A padlock hasp turns on this pin, which stays exposed at both ends while the hasp is locked. A thief with a hammer and punch must not be able to drive it out.

- It passes through three stainless knuckles in a row: 10, 18.5 and 10 mm long, 39 mm over the outer faces. Their bores are 4.16 mm after finishing, and they are 7.2 mm across outside.
- The outer two knuckles must turn freely, without being pinched.
- It goes in from one end, once the knuckles are lined up.
- The axis is 3.6 mm above a flat board, which nothing may touch. Each end may stand out 5 mm at most.
- The middle knuckle pulls against the outer two with 500 N.
- It is used outdoors, in rain, and never serviced.
- Yearly need: 200,000.

A head at each end makes the pin captive, but only one can exist before it goes in. The first is cold headed on 4 mm stainless 304 wire. The second is spun from the tail in the hinge.

Both heads are 5.6 mm across, which overlaps the bore by 0.7 mm all round and stays 0.8 mm off the board. They are low domes, 1 mm high, and give a punch little to catch. They are 39.2 mm apart, so the 39 mm row of knuckles stays free.

An electrocoat of 20 microns keeps stainless from galling on stainless. It brings the shank to 4.04 mm, with 0.12 mm of play. Spinning rubs it off the second head, which stays bare.

Shear is only 250 / 12.6 = 20 MPa. Bending would reach 393 MPa if the load spread evenly along the knuckles. It should gather at their edges and give less, so a pull test has to settle it.

The model, in CadQuery:

```python
"""Pin. Origin: the middle of the shank, axis z. The upper head is cold headed, the lower one spun."""

import cadquery as cq
import math

WIDTH = 39
PIN_D = 4  # leaves 0.12 of play in the curls once both are coated
GRIP = WIDTH + 0.2  # between the pin's heads, which leave the strap free
HEAD_D, HEAD_H, HEAD_RIM, HEAD_FILLET = 5.6, 1, 0.5, 0.2

# the dome is a spherical cap that stands on the rim
cap_h = HEAD_H - HEAD_RIM
dome_r = ((HEAD_D / 2) ** 2 + cap_h**2) / (2 * cap_h)
top = GRIP / 2 + HEAD_H
dome_mid = (HEAD_D / 4, top - dome_r + math.sqrt(dome_r**2 - (HEAD_D / 4) ** 2))

half = (
    cq.Workplane("XZ")
    .moveTo(0, 0)
    .lineTo(PIN_D / 2, 0)
    .lineTo(PIN_D / 2, GRIP / 2)
    .lineTo(HEAD_D / 2, GRIP / 2)
    .lineTo(HEAD_D / 2, GRIP / 2 + HEAD_RIM)
    .threePointArc(dome_mid, (0, top))
    .close()
    .revolve(360, (0, 0), (0, 1))
)

# the head's three round edges, whose centres lie on the axis
half = half.edges(
    cq.selectors.BoxSelector((-0.5, -0.5, GRIP / 2 - 0.1), (0.5, 0.5, GRIP / 2 + HEAD_RIM + 0.1))
).fillet(HEAD_FILLET)

pin = half.mirror("XY", union=True)

result = pin
```
